A 25 W fan motor sticks out through the back of a laboratory cabinet, and a hood has to keep fingers off it while its cooling air passes. From the middle of the opening in the flat steel rear cover, 114 mm wide and 134 mm high, the motor's shaft stands square to the sheet and ends 21.6 mm outside the cover's outer face, with a spinning cooling wheel 39 mm across near its end. The hood stays on the cover when this is taken off, may be knocked against a wall as the cabinet is rolled, and is needed 1,000 times a year in ordinary room air.

The motor needs a guard that breathes, with room for a turning shaft. I fold a box of 130 x 150 x 30 mm from laser-cut 0.91 mm DC01, weld it to the rear cover and powder coat the two together, since they never part.

At 30 mm deep outside, it leaves 30 - 0.9 - 21.6 = 7.5 mm between the shaft's end and the sheet, so a light dent doesn't reach the shaft. Its outline stands 8 mm outside the opening on every side, which puts its edge on sound sheet for the weld.

Two rows of nine slots, each 48 x 5 mm, lie in the face straight behind the cooling wheel. They open about 42 cm², and 5 mm is too narrow for a finger. The webs between them are at least 7 mm wide. The four walls stop just short of the corners, which gives the folds their relief.

The model, in build123d:

```python
"""Motor hood. The origin is the middle of its slotted outer face; y is up, and the walls run along +z to the cover's outer face at z = 30."""

from build123d import *

T = 0.91
VENT_SLOT = (48, 5)
VENT_PITCH = 12
HOOD = (130, 150, 30)


def fold(plane, corners, t, span, radii=None):
    """Sheet folded round its outside corners, lying to their left, over a span along the plane's normal."""
    with BuildPart() as sheet:
        with BuildSketch(plane.offset(span[0])) as section:
            with BuildLine():
                Polyline(*corners)
                offset(amount=t, side=Side.LEFT)
            make_face()
            for corner, outside in zip(corners[1:-1], radii or [2 * t] * len(corners)):
                for nearest, radius in ((1, outside - t), (0, outside)):
                    fillet(section.vertices().sort_by_distance(corner)[nearest], radius)
        extrude(amount=span[1] - span[0], dir=plane.z_dir)
    return sheet.part


def about(length):
    return -length / 2, length / 2


def pan(w, d, h, t):
    """A floor on z = 0 with four walls folded up."""
    with BuildPart() as sheet:
        for plane, across, along in ((Plane.XZ, w, d), (Plane.YZ, d, w)):
            add(fold(plane, [(-across / 2, h), (-across / 2, 0), (across / 2, 0), (across / 2, h)], t, about(along - 4 * t)))
    return sheet.part


with BuildPart() as hood:
    add(pan(*HOOD, T))
    with BuildSketch(), GridLocations(VENT_PITCH, VENT_SLOT[0] + 10, 9, 2):
        SlotOverall(*VENT_SLOT, rotation=90)
    extrude(amount=T, mode=Mode.SUBTRACT)

result = hood.part
```
